Two identical weights, side by side behind a pump motor's rotor, turn at 1,800 rpm and cancel a rocking couple; each must supply about 1.8 kg·mm of unbalance on the side of the shaft's key. Measured back from the rotor's rear face, the 21.98 mm shaft has a 6 mm wide key, 2.5 mm proud, as far as 15 mm; its full diameter ends at 17 to 18 mm, and its M20 thread runs from 21 to 31 mm. A nut 10 mm thick and 30 mm across flats must clamp the pair against the rotor with at least 9 mm of its thread engaged, and 1,200 N of thrust passes through them. Stator insulation leaves a space 75 mm in diameter, in air, and 8,000 weights are needed a year.

Each weight needs 1.8 kg·mm in a short length of shaft. Steel is dense and cheap, and a flat outline can be laser cut from 10 mm plate.

The shape is a half disc of 34 mm radius on the key's side, joined to a full hub of 17 mm radius. Its unbalance is ⅔ × (34³ − 17³) × 10 × 7.85 × 10⁻⁶ = 1.8 kg·mm, which pulls outward with 64 N at 1,800 rpm. The rim clears the stator's insulation by 3.5 mm.

The hub goes all the way round so that the nut and the thrust bear on both sides of the shaft. Together the plates are 20 mm thick: past the end of the shaft's full diameter, so the nut really clamps them, and short enough for the nut to engage at least 9 mm of thread.

The 22.3 mm bore and 6.3 mm keyway slide on easily. A plate that sits 0.16 mm off centre changes the balance by only about 1%.

The model, in CadQuery:

```python
"""Trim weight."""

import cadquery as cq

GAP_R = 35
ROTOR_BORE = 22
TRIM_T, TRIM_R, TRIM_HUB = 20, GAP_R - 1, 17  # the trim weight is two plates
REAR_KEY = (-250, 50, 6, 6, 3.5)


def keyed_bore(d, key, play):
    """A bore with its keyway, which lies on the half disc's side."""
    height = d / 2 + key[3] - key[4] + 0.3
    return (
        cq.Sketch()
        .circle(d / 2 + play)
        .push([(0, height / 2)])
        .rect(key[2] + 2 * play, height)
        .reset()
        .clean()
    )


hub = cq.Workplane("XY").circle(TRIM_HUB).extrude(TRIM_T / 2)
bore = cq.Workplane("XY").placeSketch(keyed_bore(ROTOR_BORE, REAR_KEY, 0.15)).extrude(TRIM_T / 2)

weight = (
    cq.Workplane("XY")
    .moveTo(TRIM_R, 0)
    .threePointArc((0, TRIM_R), (-TRIM_R, 0))
    .close()
    .extrude(TRIM_T / 2)
    .union(hub)
    .edges("|Z")
    .fillet(3)
    .cut(bore)
)

result = weight
```
